- Keeps the forked front of a toy robot's leg link on its fixed post, and is the guide on which the fork slides and tilts, 31 times a minute.
- Datum: the post's flat end, Ø6.2, heights measured outward.
- Post: a blind hole 4.7 mm deep that clears a Ø2.6 pin and grips it on six thin ribs.
- Fork: slot 3.8 mm wide, lying from 0.2 to 1.4 mm. Above that the link has a recess 7.0 mm wide, open outward.
- The link must never be clamped.
- Side load about 7.5 N, if the foot jams while the drive stalls.
- A child fits it by hand, without tools.
- 400,000 a year, two in each toy.

The fork needs a round guide, a shoulder that sets the play, and a head, and one small ABS moulding gives all three.

The neck is Ø3.6 in the 3.8 mm slot and 1.6 mm long. It seats on the post's end, so however hard the child pushes, the fork keeps 0.2 mm of play on each side. The Ø6.2 head fits the 7.0 mm recess and overlaps the slot by 1.2 mm on each flank.

Below the neck a Ø2.6 stem, 4.4 mm long, is pressed into the ribbed hole. The 7.5 N side load acts 0.8 mm above the seat: 6 N mm on a 2.6 mm stem is 3.5 MPa, little for ABS.

A 1.8 mm blind hole from the top cores the head and half the neck. The mould parts under the head, and the stem's end is chamfered to find the hole.

CAD program (FreeCAD, mm):

```python
"""Post ring. Z points outward from the underside of the head, which lies 1.6 mm above the post's end."""

import FreeCAD as App
import Part
from FreeCAD import Vector

LEAD = 0.3  # chamfer on pins and sockets
PLAY = 0.2  # running fits
GUIDE_PIN_D = 3.6
RING_SEAT_D = 2.6
RING_SEAT_L = 4.4
LINK_OUT = 15.4
RING_OUT, RING_D, RING_T, RING_HOLE_D = 16.8, 6.2, 1.7, 1.8


def turned(profile):
    """A revolve of the outline (r, z) about the Z axis."""
    points = [Vector(r, 0, z) for r, z in profile]
    section = Part.Face(Part.makePolygon(points + points[:1]))
    return section.revolve(Vector(0, 0, 0), Vector(0, 0, 1), 360)


post = LINK_OUT - PLAY - RING_OUT
end = post - RING_SEAT_L
ring = turned([
    (0, post / 2),
    (RING_HOLE_D / 2, post / 2),
    (RING_HOLE_D / 2, RING_T - 0.2),
    (RING_HOLE_D / 2 + 0.2, RING_T),
    (RING_D / 2 - 0.4, RING_T),
    (RING_D / 2, RING_T - 0.4),
    (RING_D / 2, 0),
    # the leg link's fork slides on the neck, which seats on the post; the stem is pressed into it
    (GUIDE_PIN_D / 2, 0),
    (GUIDE_PIN_D / 2, post),
    (RING_SEAT_D / 2, post),
    (RING_SEAT_D / 2, end + LEAD),
    (RING_SEAT_D / 2 - LEAD, end),
    (0, end),
])

result = ring
Part.show(result)
```
